Design the swivelling root of a prosthetic thumb, 200 a year. Datums: its upright swing axis (r) and the wrist plate's top (z), in mm.

- **Bearings:** flanged bushes for 4 mm axles, with faces at z 0.75 and 33.75.
- **Drive:** a slipping ring, 8 bore and 10 long, sits on the carrier inside a worm wheel, from z 1.5 to 11.5.
- **Thumb:** a 6 wide tongue on a 2.5 pin at r 10.7, z 29.5. It pulls with 350 N.
- **Strut:** 2 thick, on a 2 pin at r 21.8, z 15.6. It pushes with 400 N. A second link shares this pin, its inner face 7.2 from the middle plane, behind a 1.5 spacer.
- **Wires:** a 5 mm grommet crosses the swing axis at z 21.
- **Stops:** a fixed lug, z 28.5 to 34.5, fills the square from 5.5 to 10.5 out from the axis both ways. It must stop the swing at both ends of 90°, under 1.8 N m.

Enclosed in rubber; greased.

The wires have to cross the swing axis, so there can be no through axle. Two short ones are pressed into a 3.98 mm bore from above and below, and a 5.1 mm cross hole between them takes the grommet.

The carrier is milled from aluminium 7075-T6, mainly as a side profile 11 mm wide. This width puts its flanks 5.5 mm from the axis, where they meet the lug. The arm in front stops one end of the swing. A tail reaching 8.5 mm behind the axis stops the other.

It also leaves 2.4 mm cheeks beside the thumb's 6.2 mm fork, and 4.25 mm beside the strut's 2.5 mm slot. The thumb's pin, 10 mm long, then presses with 350 / (2.5 × 3.8) = 37 MPa. The spacer and second link fit beside the flank with 0.2 mm over.

Below the body an 8 mm spigot carries the slipping ring and ends 0.05 mm above the lower bush. The top has 0.25 mm.

CAD program (OpenSCAD, mm):

```openscad
// Thumb carrier. Turns about the upright axles, with the worm wheel on its spigot, and bears the thumb's two base pins. r runs along y, and the wrist plate's top is at z = 206 (DECK).

$fn = 96;
eps = 0.01;

PLATE_Z = 201.5;
PLATE_T = 4.5;
DECK = PLATE_Z + PLATE_T;
PIVOT_D = 2.5;
PIN_D = 2;
PRESS = 0.02;
EYE_WALL = 1;
THUMB_JOINT = [99.5, 260];
THUMB_RISE = 22;
// y and z in the thumb's own frame
THUMB_TIP_PIVOT = [2.5, 0];
THUMB_PIVOT = [-8, -91.5];
THUMB_ANCHOR = [9, -86.4];
THUMB_TONGUE = 6;
THUMB_EYE = 3;
STRUT_SLOT = 2.5;
CARRIER_T = 11;
CARRIER_Z = [217.5, 239.5];
CARRIER_BACK = -4.5;
CARRIER_SPINE = 4.5;
CARRIER_TAIL = -8.5;
CARRIER_WIRE = [5.1, 227];  // diameter, z
AXLE_D = 4;
BUSH = [5.5, 4, 9.5, 0.75];
SPIGOT_FOOT = DECK + BUSH[3] + 0.05;
TOLERANCE_RING = [8, 9.5, 10];
LEAD_IN = 0.3;

low = CARRIER_Z[0];
high = CARRIER_Z[1];
spigot = TOLERANCE_RING[0] / 2;


function polar(r, angle) = r * [cos(angle), sin(angle)];

function centre(c) = [c[0], c[1]];
function radius(c) = len(c) > 2 ? c[2] : 0;

// Direction from a corner's centre to the start of the line to the next corner.
function leave(a, b) =
    let (d = centre(b) - centre(a))
    atan2(d[1], d[0]) - acos((radius(a) - radius(b)) / norm(d));

// Points of lines and arcs, anticlockwise round [x, y, radius]; a negative radius is hollow, and [x, y] a sharp corner.
function outline(rounds) =
    let (
        n = len(rounds),
        out = [for (k = [0 : n - 1]) leave(rounds[k], rounds[(k + 1) % n])]
    )
    [for (k = [0 : n - 1])
        let (
            c = centre(rounds[k]),
            r = radius(rounds[k]),
            from = out[(k + n - 1) % n],
            full = r < 0 ? -360 : 360,
            turn = out[k] - from,
            swept = turn - full * floor(turn / full),
            steps = r == 0 ? 0 : max(1, ceil(abs(swept) * $fn / 360))
        )
        for (i = [0 : steps])
            steps == 0 ? c : c + polar(r, from + swept * i / steps)
    ];


module block(x0, x1, y0, y1, z0, z1) {
    translate([x0, y0, z0]) cube([x1 - x0, y1 - y0, z1 - z0]);
}

// A side view (y, z), extruded evenly to both sides.
module across(width) {
    rotate([90, 0, 90]) linear_extrude(width, center = true) children();
}

module cross_hole(spot, d) {
    translate([0, spot[0], spot[1]]) rotate([0, 90, 0]) cylinder(d = d, h = 40, center = true);
}


// A point (y, z) of the thumb's own frame, in the hand's.
function spot(p) =
    let (a = THUMB_RISE - 90, q = p - THUMB_TIP_PIVOT)
    THUMB_JOINT + [q[0] * cos(a) - q[1] * sin(a), q[0] * sin(a) + q[1] * cos(a)];

CARRIER_PIVOT = spot(THUMB_PIVOT);
CARRIER_ANCHOR = spot(THUMB_ANCHOR);


module carrier_side() {
    polygon(outline([
        [CARRIER_BACK, low],
        [17, low + 3, 3],
        [CARRIER_ANCHOR[0], CARRIER_ANCHOR[1], 2.5],
        [14, low + 7.7, -3.2],
        [CARRIER_SPINE + 3.2, low + 8, -3.2],
        [CARRIER_SPINE + 3.2, high - 11.3, -3.2],
        [CARRIER_PIVOT[0], CARRIER_PIVOT[1], high - CARRIER_PIVOT[1]],
        [CARRIER_BACK, high],
        // tail
        [CARRIER_TAIL + 1, high - 2.7, 1],
        [CARRIER_TAIL + 1, high - 4.5, 1],
        [CARRIER_BACK - 3.2, high - 9, -3.2]
    ]));
}

// A slot for a part that turns on a pin, open to the front.
module pin_slot(spot, wide, deep) {
    block(-wide / 2, wide / 2, spot[0] - deep, spot[0] + 10, spot[1] - 7, spot[1] + 7);
}

module carrier() {
    difference() {
        union() {
            across(CARRIER_T) carrier_side();
            rotate_extrude() polygon([
                [0, SPIGOT_FOOT],
                [spigot - LEAD_IN, SPIGOT_FOOT],
                [spigot, SPIGOT_FOOT + LEAD_IN],
                [spigot, low + eps],
                [0, low + eps]
            ]);
        }

        pin_slot(CARRIER_PIVOT, THUMB_TONGUE + 0.2, THUMB_EYE + 0.5);
        pin_slot(CARRIER_ANCHOR, STRUT_SLOT, PIN_D / 2 + EYE_WALL + 0.5);

        // axles
        translate([0, 0, SPIGOT_FOOT - eps])
            cylinder(d = AXLE_D - PRESS, h = high - SPIGOT_FOOT + 2 * eps);

        // wire
        translate([0, CARRIER_BACK - eps, CARRIER_WIRE[1]]) rotate([-90, 0, 0])
            cylinder(d = CARRIER_WIRE[0], h = 10 + eps);

        cross_hole(CARRIER_PIVOT, PIVOT_D - PRESS);
        cross_hole(CARRIER_ANCHOR, PIN_D - PRESS);
    }
}

carrier();
```
